Background: a tow tractor's door mirror hangs outboard of the cab, and this arm joins it to a clamp on the front pillar.

What it has to meet, measured from the lower end of the clamp's bore:
- Clamp: an upright 12 mm bore, 80 mm long, open at both ends.
- Mirror: an upright 12 mm socket, 159 mm farther outboard. It opens downward 54.5 mm below the datum and is 67.5 mm deep. The mirror's middle is 73 mm above the datum.
- The driver must be able to turn both the arm in its clamp and the mirror on the arm.
- Weight: a 0.7 kg mirror. A careless 50 N push, fore or aft at the mirror's middle, must not bend the arm for good.
- Rain and sun. The tractors need 120 arms a year.

Both ends are 12 mm upright bores, so one 12 mm round rod can do the whole job. It runs down out of the clamp, 159 mm across, and up into the mirror. Round ends let the arm and the mirror turn for adjustment.

The rod is S235, bent cold in two places to a 24 mm centreline radius, twice its diameter. The cross piece lies 90 mm below the clamp, and so 35.5 mm below the mirror's mouth. The bend uses 24 mm of that, and 11.5 mm of straight rod is left before the socket.

A 50 N push on the mirror bends the cross piece's inner end with 50 × 159 = 8 N m and twists it with 50 × 163 = 8 N m. Together that makes 63 MPa, far below yield. The inner leg fills all 80 mm of the clamp and the outer one the full depth of the socket, so neither end rocks. Black paint keeps off rust.

The part in OpenSCAD (millimetres):

```openscad
// Mirror arm.
//
// x points outboard from the mirror socket's axis, z up from the ground; the lower end of the clamp's bore lies at x = -159, z = 1295.

$fn = 96;

CAB_HALF = 622;
SKIN_T = 3;
TAPPED_PAD_T = 8;
MIRROR_X = 808;
MIRROR_Z = 1368;
CLAMP_Z = 1335;
ARM_LOW = 1205;
ARM_D = 12;
ARM_R = 24;
CLAMP_AXIS = 22;

ARM_SPAN = MIRROR_X - (CAB_HALF - SKIN_T + TAPPED_PAD_T + CLAMP_AXIS);
BEND_Z = ARM_LOW + ARM_R;
eps = 0.01;

// A quarter bend about the y axis, starting at an angle from x towards z.
module bend(start) {
    rotate([90, 0, 0])
        rotate(start)
            rotate_extrude(angle = 90)
                translate([ARM_R, 0])
                    circle(d = ARM_D);
}

// An upright length of bar from the bend to its top end.
module upright(x, top) {
    translate([x, 0, BEND_Z - eps])
        cylinder(d = ARM_D, h = top - BEND_Z + eps);
}

union() {
    upright(-ARM_SPAN, CLAMP_Z + 40);

    translate([-ARM_SPAN + ARM_R, 0, BEND_Z])
        bend(180);

    translate([-ARM_SPAN + ARM_R - eps, 0, ARM_LOW])
        rotate([0, 90, 0])
            cylinder(d = ARM_D, h = ARM_SPAN - 2 * ARM_R + 2 * eps);

    translate([-ARM_R, 0, BEND_Z])
        bend(270);

    upright(0, MIRROR_Z - 60);
}
```
